The nut closes a slit collet on the nose of an air spindle, and has to draw it out again when loosened. With the collet's front face as datum, the collet's head is a 30 degree-a-side cone that grows to 8.8 mm at 2 mm and ends in a back face at 2.3 mm, with a 7.8 mm groove behind that ends at 4 mm, where the collet widens to 9.25 mm. The shaft begins at 5.2 mm, 9.9 mm across; its M11 x 0.75 thread runs from 6 to 10.5 mm, a 13.5 mm neck begins at 11.7 mm, and a spanner holds that neck from 12.6 mm back. Shanks up to 6.35 mm pass through. Setters tighten it by hand to 10 N m, and it may need to go 0.8 mm further on to close a collet. It runs at 7,200 rpm in coolant and must fit between jaws 18 mm apart. Make 1,000 a year.

Three jobs share 11.7 mm of length: push the collet in, pull it out and take a spanner.

A 30 degree seat behind the 6.8 mm mouth pushes on the head's cone. Behind a 9.6 mm recess stands a lip 0.6 mm thick, with an 8.65 mm hole set 0.3 mm off centre. The 8.8 mm head snaps through it. Once the seat centres the collet, the lip overlaps the head by about 0.37 mm on one side. It lies 0.75 mm behind the head, so the nut turns free once and then draws the collet.

The outside is 16 mm, with four flats 14 mm across that leave 1.5 mm over the thread. They are 3 mm wide and need a thin spanner. A 13.7 mm counterbore, 0.8 mm deep, lets the nut run on over the neck. The front is coned for reach.

Stainless 420 is turned, milled, hardened and ground, because the seat slides under load at every tool change.

The part in FreeCAD (millimetres):

```python
"""Collet nut."""

from math import radians, tan

import FreeCAD as App
import Part
from FreeCAD import Vector

EDGE = 0.2
SEAT_ANGLE = 30
HEAD_D = 8.8
SEAT_L = 2
HEAD_L = 2.3
NUT_D, NUT_L, NUT_AF, NUT_FLAT_Z, NUT_FLAT_W = 16, 11.7, 14, 4.5, 3  # flats for a 14 mm spanner
NUT_THREAD, NUT_PITCH, NUT_THREAD_Z, NUT_MOUTH_D, NUT_RECESS_D = 11, 0.75, 4.8, 6.8, 9.6
NUT_TRAVEL = 0.8  # closes a collet by 0.14, and stops short of the shaft's flats
LIP_SNAP, LIP_OFFSET, LIP_W = 0.15, 0.3, 0.6  # the off-centre lip latches the collet's head and draws it out
NECK_D = 13.5
LIP_D, LIP_Z = HEAD_D - LIP_SNAP, HEAD_L + NUT_PITCH
LIP_BORE = LIP_D - 2 * LIP_OFFSET


def seat_z(d):
    """How far behind the collet's face its head is d across."""
    return SEAT_L - (HEAD_D - d) / 2 / tan(radians(SEAT_ANGLE))


# The corners (diameter, z) of the turned steps; the spanner groove's edges are broken, the bore's are left sharp
NUT_OUT = [
    (11.4, 0),
    (NUT_D, 4),
    (NUT_D, NUT_FLAT_Z - EDGE),
    (NUT_D - 2 * EDGE, NUT_FLAT_Z),
    (15.2, NUT_FLAT_Z),
    (15.2, NUT_FLAT_Z + NUT_FLAT_W),
    (NUT_D - 2 * EDGE, NUT_FLAT_Z + NUT_FLAT_W),
    (NUT_D, NUT_FLAT_Z + NUT_FLAT_W + EDGE),
    (NUT_D, NUT_L - 0.8),
    (NUT_D - 1.6, NUT_L),
]
NUT_IN = [
    (NUT_MOUTH_D, 0),
    (NUT_MOUTH_D, seat_z(NUT_MOUTH_D)),
    (LIP_BORE, seat_z(LIP_BORE)),
    (NUT_RECESS_D, seat_z(LIP_BORE)),
    (NUT_RECESS_D, LIP_Z),
    (NUT_MOUTH_D, LIP_Z),  # the lip, left narrow here and bored off-centre below
    (NUT_MOUTH_D, LIP_Z + LIP_W),
    (NUT_THREAD - NUT_PITCH, LIP_Z + LIP_W),
    (NUT_THREAD - NUT_PITCH, NUT_THREAD_Z),
    (NUT_THREAD, NUT_THREAD_Z),
    (NUT_THREAD, NUT_L - NUT_TRAVEL),
    (NECK_D + 0.2, NUT_L - NUT_TRAVEL),
    (NECK_D + 0.2, NUT_L),
]


def half_section(outside, bore):
    """The face that a turned piece is revolved from."""
    points = [Vector(d / 2, 0, z) for d, z in outside + bore[::-1]]
    return Part.Face(Part.makePolygon(points + points[:1]))


def outside_flats(across, count, z, width):
    """What is cut away, from height z, to leave evenly spaced flats."""
    block = Part.makeBox(across, 2 * across, width, Vector(across / 2, -across, z))
    return [block.rotated(Vector(0, 0, 0), Vector(0, 0, 1), i * 360 / count) for i in range(count)]


nut = half_section(NUT_OUT, NUT_IN).revolve(Vector(0, 0, 0), Vector(0, 0, 1), 360)
for block in outside_flats(NUT_AF, 4, NUT_FLAT_Z, NUT_FLAT_W):
    nut = nut.cut(block)
nut = nut.cut(Part.makeCylinder(LIP_D / 2, 2 * LIP_W, Vector(LIP_OFFSET, 0, LIP_Z - LIP_W)))

result = nut.removeSplitter()
Part.show(result)
```
